- Closes the hand opening at the elbow end of a painting robot's hollow arm, 1.3 m from the shoulder. Every kilogram there loads the shoulder drive.
- Datum: the elbow axis; y runs down the arm.
- The opening is two arcs joined by tangents: radius 106 mm about (0, 0) and 50 mm about (0, 290).
- The flat land round it reaches radii of 137 and 81 mm.
- Seventeen M6 threads: seven on radius 123 about the datum, from 10° to −190°; four on radius 67 about (0, 290), from 10° to 170°; three spaced evenly along each side between.
- A 2 mm rubber gasket must stay tight between screws against 0.05 MPa from inside.
- Paint mist and thinner outside.
- Needed: 600 a year.

Strength hardly matters here. The pressure puts about 3.4 kN on the opening, some 200 N for each screw. What counts is that the plate doesn't bow between screws and let the gasket go slack.

The longest gap between threads is 71 mm. I make the plate 6 mm thick, because 4 mm would bend (6/4)³ = 3.4 times as much under the same gasket force.

At that thickness the material decides the mass. The outline has about 1,000 cm² of area, so aluminium weighs 1.6 kg and steel would weigh 4.8. Alloy 5052 sheet also resists corrosion where the paint is chipped.

The outline follows the land with radii of 136 and 80 mm, just inside its edge. It is cut by laser with seventeen 6.6 mm holes. A 0.5 mm chamfer round the outer edge helps the paint to hold there.

The model, in OpenSCAD:

```openscad
// Arm cover.

$fn = 96;

clear_6 = 6.6;  // ISO 273
edge = 0.5;
eps = 0.01;

r = [136, 80];
length = 290;  // y runs down the arm
t = 6;
inset = 13;

// from screw to screw round both ends and along each side: short enough to keep the gasket pressed between them
ends = [6, 3];
side = 4;
lean = 10;

function arc_points(r, y, half, n) =
    [for (k = [0 : n])
        let (a = lean + (half - 2 * lean) * k / n)
        [r * cos(a), y + r * sin(a)]];

// Points evenly round a wide end about the origin, round a narrow end further along y,
// and along the two leaning sides between them.
function tapered_ring(radii, length) =
    let (
        wide = arc_points(radii[0], 0, -180, ends[0]),
        narrow = arc_points(radii[1], length, 180, ends[1]),
        pairs = [[wide[0], narrow[0]], [wide[ends[0]], narrow[ends[1]]]],
        sides = [for (p = pairs, k = [1 : side - 1]) p[0] + (p[1] - p[0]) * k / side]
    )
    concat(wide, narrow, sides);

screws = tapered_ring([r[0] - inset, r[1] - inset], length);

// A disc with its top edge chamfered.
module end_disc(r) {
    cylinder(h = t - edge, r = r, $fn = 360);
    cylinder(h = t, r = r - edge, $fn = 360);
}

// Two circles joined by their tangents.
module arm_cover_plate() {
    hull() {
        end_disc(r[0]);
        translate([0, length, 0])
            end_disc(r[1]);
    }
}

difference() {
    arm_cover_plate();
    for (p = screws)
        translate([p[0], p[1], -eps])
            cylinder(h = t + 2 * eps, d = clear_6);
}
```
